Turning clockwise, seen from the inlet, at 33,000 rpm, this turbomolecular pump's rotor must take in 200 L/s of nitrogen and deliver it against 1 mbar. It sits on a shaft's 1:10 taper, 16.5 mm across at a collar (height zero) and 24 mm long, under an M10 nut and a 58 mm cover, and must come off for new bearings. Stator discs reach in between its blades, with undersides at 34 and 16 mm (59.6 mm bore), 6 and -4 mm (77.6 mm bore), and -12, -20 and -28 mm (101.6 mm bore), inside rings of 139.2 mm bore; lower down, a grooved sleeve of 100.7 mm bore reaches from -32 to -81 mm, and within it a grooved post of 92.4 mm rises to -16 mm, its 52 mm top to -4 mm. The yearly need is 400.

Blades must move at a fair part of the gas's speed: 138 mm across at 550 Hz gives π x 0.138 x 550 = 238 m/s. That speed sets the material, 7075-T6. The drum's 3.5 mm wall alone carries 2,810 x 167² = 78 MPa; the hub's bore is estimated at 205 MPa, still to be tested.

Bell and taper are turned from bar, and the blades milled on five axes. Two steep rows 8 mm high give speed, three flat rows 3 mm high give compression, and two of 4 mm bridge them. At the roots the channels are about 5.6, 2.5 and 4.0 mm wide, so a cutter passes. The middle blades thicken from 0.8 to 1.2 mm at the root, to ring above twice the running speed.

The smooth drum, 100 mm outside and 93 mm inside, drags gas along both faces, with gaps of 0.35 and 0.30 mm at rest.

The bore is 0.035 mm tight on the taper, which carries the torque. Six M4 threads hold the cover and later take a puller.

CAD program (build123d, mm):

```python
"""Rotor. Heights on it start at the drum's lower end, 81 below the collar."""

import math
from collections import namedtuple
from build123d import *

EDGE = 0.5
PITCH = {2.5: 0.45, 3: 0.5, 4: 0.7, 5: 0.8, 10: 1}
BASE_H = 102
TAP_DEPTH = {2.5: 6, 3: 6, 4: 8.5, 5: 10}
FOOT_H = 15
SHOULDER_Z = 106
ROTOR_D, BLADE_T, BLADE_EDGE, GAP = 138, 0.8, 0.3, 1
Stage = namedtuple("Stage", "hub high blades root_t root_angle tip_angle vanes vane_angle")
UPPER = Stage(58, 8, 24, BLADE_T, 58, 38, 18, 45)
MIDDLE = Stage(76, 4, 30, 1.2, 42, 22, 24, 28)  # a thick root tunes these blades well above twice the running speed
LOWER = Stage(100, 3, 36, BLADE_T, 23, 16, 22, 17)
STAGES = [UPPER, UPPER, MIDDLE, MIDDLE, LOWER, LOWER, LOWER]
DRAG_L = 49
DRAG_MOUTH = 4
BELL_D, BELL_H, CROWN_D, MOUTH_D = 93, 69, 56, 18  # the rotor's hollow
HUB_PCD = 42
HUB_N = 6
HUB_AT = 41
WELL_D = 32
Bearing = namedtuple("Bearing", "bore outside wide ball balls")
TOP = Bearing(17, 35, 10, 5.2, 13)
SHAFT_Z = 13
TOP_Z = 144
COLLAR_H = 4
TAPER_D, TAPER_L, TAPER, TAPER_TIGHT = 16.5, 24, 1 / 10, 0.035  # the rotor's seat stays tight at full speed and 80 C
COLLAR_Z = TOP_Z + TOP.wide
TAPER_Z = COLLAR_Z + COLLAR_H
HUB_T = TAPER_L + GAP  # the shaft's taper ends 1 short of the nut
JOINT = FOOT_H + BASE_H
LEVELS = [JOINT + SHOULDER_Z - sum(2 * (s.high + GAP) for s in STAGES[:k]) for k in range(len(STAGES) + 1)]
ROTOR_Z = LEVELS[-1] - DRAG_MOUTH - DRAG_L
ROWS = [(stage, level - GAP - ROTOR_Z) for stage, level in zip(STAGES, LEVELS)]  # each row's top on the rotor
ROTOR_H = ROWS[0][1]
HUB_SEAT = SHAFT_Z + TAPER_Z - ROTOR_Z


def turned(*corners):
    """A body of revolution about z, through corners (diameter, height)."""
    with BuildPart() as body:
        with BuildSketch(Plane.XZ):
            Polygon(*[(d / 2, z) for d, z in corners], align=None)
        revolve(axis=Axis.Z)
    return body.part


def rims(body, *corners):
    """The round edges at corners (diameter, height)."""
    return [e for e in body.edges().filter_by(GeomType.CIRCLE) for d, z in corners
            if abs(2 * e.radius - d) < 0.01 and (e.arc_center - Vector(0, 0, z)).length < 0.01]


def tapped(size, depth=None):
    """Blind threads at the current locations, drilled two pitches deeper."""
    depth = depth or TAP_DEPTH[size]
    Hole(size / 2, depth)
    Hole((size - PITCH[size]) / 2, depth + 2 * PITCH[size])


def blade(stage):
    """One twisted blade along +x, hanging from z = 0. The rotor turns clockwise, seen from the inlet."""
    with BuildPart() as one:
        for radius, thick, angle in ((stage.hub / 2 - 1, stage.root_t, stage.root_angle), (ROTOR_D / 2 + 1, BLADE_T, stage.tip_angle)):
            slope, land = math.tan(math.radians(angle)), thick / 2 / math.sin(math.radians(angle))
            run, nose = stage.high / 2 / slope, BLADE_EDGE / slope - land
            half = [(land - run, 0), (nose - run, 0), (nose - run, -BLADE_EDGE)]
            with BuildSketch(Plane.YZ.offset(radius)):
                Polygon(*half, *[(-y, -stage.high - z) for y, z in half], align=None)
        loft(ruled=True)
        Cylinder(ROTOR_D / 2, 3 * stage.high, rotation=(0, 0, 180), mode=Mode.INTERSECT)
    return one.part


def rotor_bell():
    """Drawn warm onto the shaft's taper, which carries all torque; for a change of bearings it is pulled off by the cover's threads."""
    middle, lower = (ROWS[STAGES.index(stage)][1] for stage in (MIDDLE, LOWER))
    cone = [(TAPER_D - TAPER_TIGHT - TAPER * z, HUB_SEAT + z) for z in (HUB_T, GAP)]
    with BuildPart() as bell:
        add(turned((BELL_D, 0), (LOWER.hub, 0), (LOWER.hub, lower), (MIDDLE.hub, lower), (MIDDLE.hub, middle),
                   (UPPER.hub, middle), (UPPER.hub, ROTOR_H), (WELL_D, ROTOR_H), (WELL_D, HUB_SEAT + HUB_T), *cone,
                   (MOUTH_D, HUB_SEAT + GAP), (MOUTH_D, HUB_SEAT), (CROWN_D, HUB_SEAT), (CROWN_D, BELL_H), (BELL_D, BELL_H)))
        chamfer(rims(bell, (BELL_D, 0), (LOWER.hub, 0), (WELL_D, ROTOR_H)), EDGE)
        chamfer(rims(bell, (BELL_D, BELL_H), (CROWN_D, HUB_SEAT)), 2)
    return bell.part


with BuildPart() as rotor:
    add(rotor_bell())
    with Locations((0, 0, ROTOR_H)), PolarLocations(HUB_PCD / 2, HUB_N, HUB_AT):
        tapped(4)
    for stage, top in ROWS:
        one = blade(stage)
        with Locations((0, 0, top)), PolarLocations(0, stage.blades):
            add(one)

result = rotor.part
```
